The electronics of a cargo drone stand on a thin deck that sticks out in front of a frame beam. Two stays keep its front from sagging and shaking. Datum: the corner between the beam's front face and the deck's top; x forward, y up.

- Beam: 50 mm high, 30 mm deep. An M6 x 40 screw comes through it from behind at y = 41.5 mm.
- Deck: 2 mm sheet, with 4.5 mm holes at x = 14 and 82 mm for M4 x 10 screws from below.
- Load: deck and contents are taken as 3 kg. At three times their weight in a hard landing, each stay carries 45 N at its front screw.
- Outdoors, under a cover that sheds rain.
- 300 a year.

The load is small but has leverage: 45 N at 82 mm pulls on the M6 screw with 45 × 82 / 41.5 = 89 N. A flat bracket standing on edge is stiff in that direction, so I laser-cut it from 10 mm 6061 plate and tap its edges.

The thickness comes from the threads. An M6 hole in a 10 mm edge leaves 2 mm on each side.

The outline is a triangle, 90 mm long and 48 mm high. A window lightens it and leaves a 6 mm strip along the deck. The upright stays 20 mm wide, because the M6 hole is drilled 15 mm deep. At the front a solid toe, 14 mm high at its tip, takes the second M4 thread. Both M4 threads are 10 mm deep, and the screws reach 8 mm in.

The part in CadQuery (millimetres):

```python
"""Deck stay. Drawn flat: x forward from the cross beam, y up from the deck. The upper frame bolt screws into it."""

import cadquery as cq

PITCH = {3: 0.5, 4: 0.7, 5: 0.8, 6: 1, 8: 1.25}
TAP_DRILL = {3: 2.5, 4: 3.3, 5: 4.2, 6: 5, 8: 6.8}
BEAM_H = 50
BOLT_Z = 16.5
STAY_T, STAY_L, STAY_TOP, STAY_TOE, STAY_SCREWS, STAY_THREADS = 10, 90, 20, 14, [14, 82], {6: 12, 4: 10}  # two stays carry the nose deck


def tapped(body, plane, points, size, depth):
    """A blind tapped hole at each point of the plane; the drill runs on for three pitches."""
    return (
        body.copyWorkplane(cq.Workplane(plane))
        .pushPoints(points)
        .cboreHole(TAP_DRILL[size], size, depth, depth + 3 * PITCH[size])
    )


top, rim = BEAM_H - 2, 6
window = (
    cq.Workplane("XY")
    .polyline([(STAY_TOP, rim), (STAY_L - STAY_TOP + rim, rim), (STAY_L - STAY_TOP + rim, STAY_TOE), (STAY_TOP, top - rim - 1)])
    .close()
    .extrude(STAY_T / 2, both=True)
    .edges("|Z")
    .fillet(3)
)
stay = (
    cq.Workplane("XY")
    .polyline([(0, 0), (STAY_L, 0), (STAY_L, STAY_TOE), (STAY_TOP, top), (0, top)])
    .close()
    .extrude(STAY_T / 2, both=True)
    .edges(cq.selectors.NearestToPointSelector((STAY_L, STAY_TOE, 0)))
    .fillet(3)
    .edges(cq.selectors.NearestToPointSelector((STAY_TOP, top, 0)))
    .fillet(6)
    .cut(window)
)
stay = tapped(stay, "ZY", [(0, BEAM_H / 2 + BOLT_Z)], 6, STAY_THREADS[6])
stay = tapped(stay, "XZ", [(x, 0) for x in STAY_SCREWS], 4, STAY_THREADS[4])

result = stay
```
